- Stands on a scanner's turntable and carries one end of the tilting head, with the tilt motor. Datum: x outward from the pan axis along the tilt axis; z from the turntable's top.
- Pivot at z = 79.1: a 4 mm shoulder screw from inside, its shoulder ending at x = 41.5 with a nut beyond. The last bearing's inner ring, 5.8 in diameter, ends at x = 36.5.
- A pulley 32.5 in diameter turns between x = 25.5 and 36.5.
- NEMA 17 motor: face at x = 24, shaft outward, z = 26.5; slides 0.5 up and 1.5 down. Its belt, 6 wide, runs at x = 30.6. Its 18 mm pulley has a hub to x = 42.1.
- Turntable: M3 threads at (27.5, ±26.5) and (34.5, ±10); 3 mm dowels, 3 proud, at (32, ±18.5).
- Stay within radius 47.
- Worst load: 50 N along x at the pivot.
- 50 a year.

The pivot must lie outside the pulley and the motor inside it. So the upright is a motor wall at x = 24, two ribs that lean outward, and a top plate from x = 37.3 to 41.3; the belt runs between.

An arch 21 wide lets the motor's pulley through, and weakens the plate. Where the ribs end, 30.6 below the pivot, 17.3 mm of width remains: 50 × 30.6 / (17.3 × 4²/6) = 33 MPa. The wall beside the motor's bore sees about as much. That is why it is printed solid in PLA with its outer face on the bed, so it bends along the layers.

The motor's screws clamp a 3 mm web through slots with 2 mm of travel. Straight 6 mm ways let a driver in from outside.

The pivot bore and dowel holes are reamed in one jig, which sets the axis parallel to the foot. A short boss ends 0.2 from the bearing and touches only its inner ring.

CAD program (FreeCAD, mm):

```python
"""Left upright."""

import math
import FreeCAD as App
import Part
from FreeCAD import Vector

M3_CLEAR = 3.4
M3_CBORE = 6.2
LEAD_IN = 0.4
TILT_CENTRES = 52.6
MOTOR_W = 42
MOTOR_CORNER = 4
MOTOR_HOLES = 31
PILOT_SLOT = 22.4
MOTOR_SCREWS = [(x * MOTOR_HOLES / 2, y * MOTOR_HOLES / 2) for x in (-1, 1) for y in (-1, 1)]
TILT_TRAVEL, TILT_BIAS = 2, 0.5  # 0.5 up, 1.5 down
MOTOR_Z = 26.5
TILT_Z = MOTOR_Z + TILT_CENTRES
WALL_X, WALL_T, WEB_T, WALL_H, CHANNEL_W = 24, 5.5, 3, 48.5, 28
TOWER_X, TOWER_T, TOWER_R = 37.3, 4, 10.8
RIB_KNEE, RIB_ROOT, RAMP_Z, RAMP_TOE = 39.5, 33.5, 9, 40
ARCH_R, ARCH_Z, EDGE_R, RIB_CORNER, ROOT_R = 10.5, 41.5, 1, 3.5, 2
FOOT_R, FOOT_T, FOOT_WEB, FOOT_CIRCLE, FOOT_ANGLE, GUSSET = 43, 4, 1.4, 38.2, 44, (2.2, 3)
RAMP_SCREW = (34.5, 10)  # the foot's middle screws come straight down the belt's channel
SCREW_WAY, HEAD_ROOM = 6, 3.6  # to the motor's screws
DOWEL_D = 3
DOWEL_PROUD = 3
DOWEL_CIRCLE = 37
DOWEL_ANGLE = 30
DOWEL_FREE = DOWEL_D + 0.05
DOWEL_RELIEF = 1
TOWER_OUT = TOWER_X + TOWER_T
PIVOT_D = 4
TILT_LAND = 5.8
BOSS_D, END_PLAY = 8, (0.2, 0.3)  # the uprights' bosses end this far from the left and the right bearing
YOKE_X = 25.5
PULLEY_W = 11
PULLEY_OUT = YOKE_X + PULLEY_W
X_DIR = Vector(1, 0, 0)


def polar(radius, angle):
    return radius * math.cos(math.radians(angle)), radius * math.sin(math.radians(angle))


FOOT_SCREWS = [polar(FOOT_CIRCLE, -FOOT_ANGLE), (RAMP_SCREW[0], -RAMP_SCREW[1]), RAMP_SCREW, polar(FOOT_CIRCLE, FOOT_ANGLE)]
FOOT_DOWELS = [polar(DOWEL_CIRCLE, side * DOWEL_ANGLE) for side in (-1, 1)]
LOW_SCREWS, BAR_SCREWS = ([(y, MOTOR_Z + z) for y, z in MOTOR_SCREWS if side * z > 0] for side in (-1, 1))


def outline(corners):
    """A polygon from corners (x, y) or (x, y, radius)."""
    points = [Vector(c[0], c[1], 0) for c in corners]
    bends = []
    for i, corner in enumerate(corners):
        point = points[i]
        if len(corner) == 2:
            bends.append((point, point, point))
            continue
        radius = corner[2]
        back = (points[i - 1] - point).normalize()
        ahead = (points[(i + 1) % len(points)] - point).normalize()
        angle = back.getAngle(ahead) / 2
        reach = radius / math.tan(angle)
        middle = point + (back + ahead).normalize() * (radius / math.sin(angle) - radius)
        bends.append((point + back * reach, middle, point + ahead * reach))
    edges = []
    for i, (start, middle, end) in enumerate(bends):
        edges.append(Part.makeLine(bends[i - 1][2], start))
        if len(corners[i]) == 3:
            edges.append(Part.Arc(start, middle, end).toShape())
    return Part.Face(Part.Wire(edges))


def from_the_side(corners, half_width):
    """A prism from corners (x, z), reaching half_width to both sides of y = 0."""
    profile = outline(corners)
    profile.rotate(Vector(0, 0, 0), X_DIR, 90)
    profile.translate(Vector(0, -half_width, 0))
    return profile.extrude(Vector(0, 2 * half_width, 0))


def slot(start, length, y, z, travel, width):
    """An upright slot about (y, z), cut along x from start."""
    r, low, high = width / 2, z - travel / 2, z + travel / 2
    wire = Part.Wire([
        Part.Arc(Vector(start, y + r, high), Vector(start, y, high + r), Vector(start, y - r, high)).toShape(),
        Part.makeLine(Vector(start, y - r, high), Vector(start, y - r, low)),
        Part.Arc(Vector(start, y - r, low), Vector(start, y, low - r), Vector(start, y + r, low)).toShape(),
        Part.makeLine(Vector(start, y + r, low), Vector(start, y + r, high)),
    ])
    return Part.Face(wire).extrude(Vector(length, 0, 0))


def screw_ways(screws):
    """For screws of the tilt motor: slots in the web, room for the heads to slide, and a straight way in from outside."""
    ways = []
    for y, z in screws:
        for start, length, width in ((WALL_X, WEB_T, M3_CLEAR), (WALL_X + WEB_T, HEAD_ROOM, M3_CBORE)):
            ways.append(slot(start, length, y, z - TILT_BIAS, TILT_TRAVEL, width))
        ways.append(Part.makeCylinder(SCREW_WAY / 2, TOWER_OUT - WALL_X, Vector(WALL_X + WEB_T, y, z), X_DIR))
    return ways


def pivot_boss(end):
    """Reaches from an upright's top plate to x = end; its nose is as narrow as a bearing's inner ring."""
    root = min(BOSS_D / 2, TILT_LAND / 2 + TOWER_X - end)
    nose = root - TILT_LAND / 2
    cone = Part.makeCone(TILT_LAND / 2, root, nose, Vector(end, 0, TILT_Z), X_DIR)
    return cone.fuse(Part.makeCylinder(root, TOWER_X + 1 - end - nose, Vector(end + nose, 0, TILT_Z), X_DIR))


def pivot_bore(end):
    """H7 for the 4 h8 shoulder, with a lead-in at x = end."""
    lead_in = Part.makeCone(PIVOT_D / 2 + 0.3, PIVOT_D / 2, 0.3, Vector(end, 0, TILT_Z), X_DIR)
    return lead_in.fuse(Part.makeCylinder(PIVOT_D / 2, TOWER_OUT - end, Vector(end, 0, TILT_Z), X_DIR))


def upright():
    """Foot, motor wall, two ribs and the arched top plate; the belt runs between wall and plate."""
    half, face = MOTOR_W / 2, WALL_X + WALL_T
    shoulder = half - MOTOR_CORNER - 0.5
    ear = FOOT_R - FOOT_CIRCLE
    rise = TILT_Z - WALL_H
    crown = polar(TOWER_R, math.degrees(math.acos(TOWER_R / math.hypot(shoulder, rise)) - math.atan2(rise, shoulder)))  # where the flanks meet the round top

    crown_left = Vector(TOWER_X, -crown[0], TILT_Z + crown[1])
    crown_right = Vector(TOWER_X, crown[0], TILT_Z + crown[1])
    top = Part.Arc(crown_left, Vector(TOWER_X, 0, TILT_Z + TOWER_R), crown_right).toShape()
    flanks = Part.makePolygon([
        crown_right,
        Vector(TOWER_X, shoulder, WALL_H),
        Vector(TOWER_X, shoulder, ARCH_Z),
        Vector(TOWER_X, -shoulder, ARCH_Z),
        Vector(TOWER_X, -shoulder, WALL_H),
        crown_left,
    ])
    tower = Part.Face(Part.Wire([top] + flanks.Edges)).extrude(Vector(TOWER_T, 0, 0))
    tower = tower.makeChamfer(EDGE_R / 2, [e for e in tower.Edges if e.CenterOfMass.z > WALL_H + 1 and e.BoundBox.ZLength > 1])

    # it follows the turntable's rim
    foot = Part.makeCylinder(FOOT_R, FOOT_T)
    sector = outline([(WALL_X, -FOOT_SCREWS[-1][1] + 3), FOOT_SCREWS[0], polar(2 * FOOT_R, -FOOT_ANGLE), polar(2 * FOOT_R, FOOT_ANGLE), FOOT_SCREWS[-1], (WALL_X, FOOT_SCREWS[-1][1] - 3)])
    foot = foot.common(sector.extrude(Vector(0, 0, FOOT_T)))
    for x, y in (FOOT_SCREWS[0], FOOT_SCREWS[-1]):
        foot = foot.fuse(Part.makeCylinder(ear - 0.1, FOOT_T, Vector(x, y, 0)))
    # flush with the top plate, to lie on the printer's bed
    foot = foot.common(Part.makeBox(2 * TOWER_OUT, 2 * FOOT_R, FOOT_T, Vector(-TOWER_OUT, -FOOT_R, 0))).removeSplitter()

    # wall and ribs, from the side
    part = from_the_side([(WALL_X, 0), (RAMP_TOE, 0), (RAMP_TOE, FOOT_T), (face, RAMP_Z, 9), (face, RIB_ROOT, 8), (TOWER_OUT, RIB_KNEE, 5), (TOWER_OUT, WALL_H), (WALL_X, WALL_H)], half)
    part = part.makeChamfer(MOTOR_CORNER, [e for e in part.Edges if e.CenterOfMass.z > WALL_H - 0.01 and abs(e.CenterOfMass.y) > half - 0.01])
    part = part.makeFillet(EDGE_R, [e for e in part.Edges if abs(abs(e.CenterOfMass.y) - half) < 0.01 and e.CenterOfMass.x > face - 0.1 and FOOT_T < e.CenterOfMass.z < RIB_KNEE + 4])

    # the ribs' outer corners, from above
    corners = outline([(WALL_X - 1, -half - 0.1), (TOWER_OUT + 0.1, -half - 0.1, RIB_CORNER), (TOWER_OUT + 0.1, half + 0.1, RIB_CORNER), (WALL_X - 1, half + 0.1)])
    part = part.common(corners.extrude(Vector(0, 0, WALL_H)))

    # the belt's channel
    part = part.cut(Part.makeBox(TOWER_X - WALL_X - WEB_T, CHANNEL_W, WALL_H, Vector(WALL_X + WEB_T, -CHANNEL_W / 2, MOTOR_Z)))

    # gussets from wall to foot
    section = [(-half - GUSSET[0], 0), (half + GUSSET[0], 0), (half + GUSSET[0], FOOT_T), (half, FOOT_T + GUSSET[1]), (-half, FOOT_T + GUSSET[1]), (-half - GUSSET[0], FOOT_T)]
    gusset = Part.Face(Part.makePolygon([Vector(WALL_X, y, z) for y, z in section + section[:1]])).extrude(Vector(RAMP_TOE - WALL_X, 0, 0))
    ramp = from_the_side([(WALL_X, 0), (RAMP_TOE, 0), (RAMP_TOE, FOOT_T), (face, RAMP_Z), (WALL_X, RAMP_Z)], MOTOR_W)
    part = part.fuse(gusset.common(ramp)).removeSplitter()
    part = part.cut(Part.makeCylinder(2 * FOOT_R, RAMP_Z + FOOT_T).cut(Part.makeCylinder(FOOT_R, RAMP_Z + FOOT_T)))
    part = part.fuse(foot).fuse(tower).removeSplitter()

    # blends from the ribs up to the top plate
    blend_w = shoulder - EDGE_R - CHANNEL_W / 2
    for y in (-CHANNEL_W / 2 - blend_w, CHANNEL_W / 2):
        blend = Part.makeBox(ROOT_R, blend_w, ROOT_R, Vector(TOWER_X - ROOT_R, y, WALL_H))
        blend = blend.cut(Part.makeCylinder(ROOT_R, blend_w, Vector(TOWER_X - ROOT_R, y, WALL_H + ROOT_R), Vector(0, 1, 0)))
        part = part.fuse(blend)
    part = part.removeSplitter()

    # the arch
    part = part.cut(slot(face, TOWER_OUT - face, 0, (ARCH_Z + MOTOR_Z) / 2, ARCH_Z - MOTOR_Z, 2 * ARCH_R))
    # NEMA 17 face
    part = part.cut(slot(WALL_X, TOWER_X - WALL_X, 0, MOTOR_Z - TILT_BIAS, TILT_TRAVEL, PILOT_SLOT))
    for way in screw_ways(LOW_SCREWS):
        part = part.cut(way)
    for x, y in FOOT_SCREWS:
        part = part.cut(Part.makeCylinder(M3_CLEAR / 2, RAMP_Z + FOOT_T, Vector(x, y, 0)))
        part = part.cut(Part.makeCylinder(M3_CBORE / 2, RAMP_Z + FOOT_T - FOOT_WEB, Vector(x, y, FOOT_WEB)))
    for x, y in FOOT_DOWELS:
        part = part.cut(Part.makeCylinder(DOWEL_FREE / 2, DOWEL_PROUD + DOWEL_RELIEF, Vector(x, y, 0)))
        part = part.cut(Part.makeCone(DOWEL_FREE / 2 + LEAD_IN, DOWEL_FREE / 2, LEAD_IN, Vector(x, y, 0)))
    return part.removeSplitter()


end = PULLEY_OUT + END_PLAY[0]
left = upright()
for way in screw_ways(BAR_SCREWS):  # through the ribs
    left = left.cut(way)
left = left.fuse(pivot_boss(end)).removeSplitter()
left = left.cut(pivot_bore(end))

result = left.removeSplitter()
Part.show(result)
```
